One open rectangular frame has to serve both as the core of a toy robot's sole and as a bearing frame in its torso. From its centre, pins cross its thickness at x = ±8 and ±24, y = ±16 mm. Others enter from outside through the long sides at x = 0 and ±16 and through the short sides at y = 0 and ±8. The pins have 4.8 mm shanks with slotted bands of 4.98 mm that grip the holes, 5.8 mm collars sunk 0.7 mm and 5.5 mm catching lips. Cross axles 4.78 mm wide also turn in the middle side holes. Gears and bushes between the bars need 39.8 by 23.8 mm clear. Neighbours leave 56.2 by 40.2 by 8 mm outside. A jammed crank loads one bearing hole with up to about 37 N. The robot is used indoors; 80,000 frames are needed a year.

Holes enter from three directions, so they must not meet. I alternate them along the long bars and keep them 8 mm apart on the short ones: eight through the thickness, six through the long sides and six through the short ones.

At 80,000 a year the frame is moulded in ABS, parted at half thickness, with four slides for the side holes. It measures 55.8 × 39.8 × 7.8 mm. The window is 40.2 × 24.2 mm, which leaves the rows of gears and bushes 0.4 mm of end play in each direction.

Side holes are 4.9 mm at the inner end and widen outward, so each slide draws straight out. Their outer counterbores take the pin collars. On the inside, a 6 mm wide relief, 0.8 mm deep, gives the pin's lip an edge to catch on. The window's own core forms it without another slide.

CAD program (CadQuery, mm):

```python
"""Frame. 5 x 7, for the soles and the torso. The side holes end inside in a relief that takes a pin's lip."""

import math
import cadquery as cq

PITCH = 8
GAP = 0.2  # between neighbours on the grid
THICK = PITCH - GAP  # a beam, along its holes
HOLE, HOLE_LAND = 4.9, 0.3  # pin hole of the system; a friction pin grips its parallel land
COUNTERBORE, COUNTERBORE_DEPTH = 6, 0.8  # 6.2 in the system, which leaves too thin a rim
DRAFT = 0.6
SLOPE = math.tan(math.radians(DRAFT))
FRAME_HALF_LONG, FRAME_HALF_WIDE = 3 * PITCH, 2 * PITCH  # corner holes of the 5 x 7 frame
X, Y = cq.Vector(1, 0, 0), cq.Vector(0, 1, 0)


def place(at, x, z):
    """Where a piece lies: its origin, and the ways that its own x and z point."""
    return cq.Location(cq.Plane(origin=at, xDir=x, normal=z))


def row(count):
    return [(k - (count - 1) / 2) * PITCH for k in range(count)]


def pin_hole():
    """Through a beam along z, with a counterbore at each end."""
    floor = THICK / 2 - COUNTERBORE_DEPTH
    upper = [
        (HOLE / 2, HOLE_LAND / 2),
        (HOLE / 2 + (floor - HOLE_LAND / 2) * SLOPE, floor),
        (COUNTERBORE / 2, floor),
        (COUNTERBORE / 2 + (PITCH / 2 - floor) * SLOPE, PITCH / 2),
        (0, PITCH / 2),
    ]
    lower = [(r, -z) for r, z in reversed(upper)]
    return cq.Workplane("XZ").polyline(upper + lower).close().revolve(360, (0, 0, 0), (0, 1, 0))


def side_hole(reach=PITCH / 2):
    """A pin hole that one core draws out along z: counterbore outside only."""
    floor = THICK / 2 - COUNTERBORE_DEPTH
    return (
        cq.Workplane("XZ")
        .polyline([
            (0, -THICK / 2),
            (HOLE / 2, -THICK / 2),
            (HOLE / 2 + 2 * floor * SLOPE, floor),
            (COUNTERBORE / 2, floor),
            (COUNTERBORE / 2 + (reach - floor) * SLOPE, reach),
            (0, reach),
        ])
        .close()
        .revolve(360, (0, 0, 0), (0, 1, 0))
    )


FRAME_SIDE_HOLES = [place((x, s * FRAME_HALF_WIDE, 0), X, Y * s) for s in (-1, 1) for x in row(7)[1::2]] + [
    place((s * FRAME_HALF_LONG, y, 0), Y, X * s) for s in (-1, 1) for y in row(3)
]

outline = (
    cq.Sketch()
    .rect(2 * FRAME_HALF_LONG + THICK, 2 * FRAME_HALF_WIDE + THICK)
    .vertices()
    .fillet(THICK / 2)
)
frame = cq.Workplane("XY").placeSketch(outline).extrude(THICK / 2, both=True, taper=DRAFT)

# The window is narrowest at mid-height and widens by the draft towards both ends
window = (2 * FRAME_HALF_LONG - THICK, 2 * FRAME_HALF_WIDE - THICK)
widening = 2 * (PITCH / 2) * SLOPE
opening = (
    cq.Workplane("XY", origin=(0, 0, -PITCH / 2))
    .rect(window[0] + widening, window[1] + widening)
    .extrude(PITCH / 2, taper=DRAFT)
    .pushPoints([(x, 0) for x in (-2 * PITCH, 0, 2 * PITCH)])
    .rect(COUNTERBORE + widening, window[1] + 2 * COUNTERBORE_DEPTH + widening)
    .extrude(PITCH / 2, taper=DRAFT)
    .pushPoints([(0, y) for y in row(3)])
    .rect(window[0] + 2 * COUNTERBORE_DEPTH + widening, COUNTERBORE + widening)
    .extrude(PITCH / 2, taper=DRAFT)
)
frame = frame.cut(opening).cut(opening.mirror("XY"))

upright = pin_hole()
for x in row(7)[::2]:
    for y in (-FRAME_HALF_WIDE, FRAME_HALF_WIDE):
        frame = frame.cut(upright.translate((x, y, 0)))

sideways = side_hole().val()
for location in FRAME_SIDE_HOLES:
    frame = frame.cut(cq.Workplane(obj=sideways.moved(location)))

result = frame
```
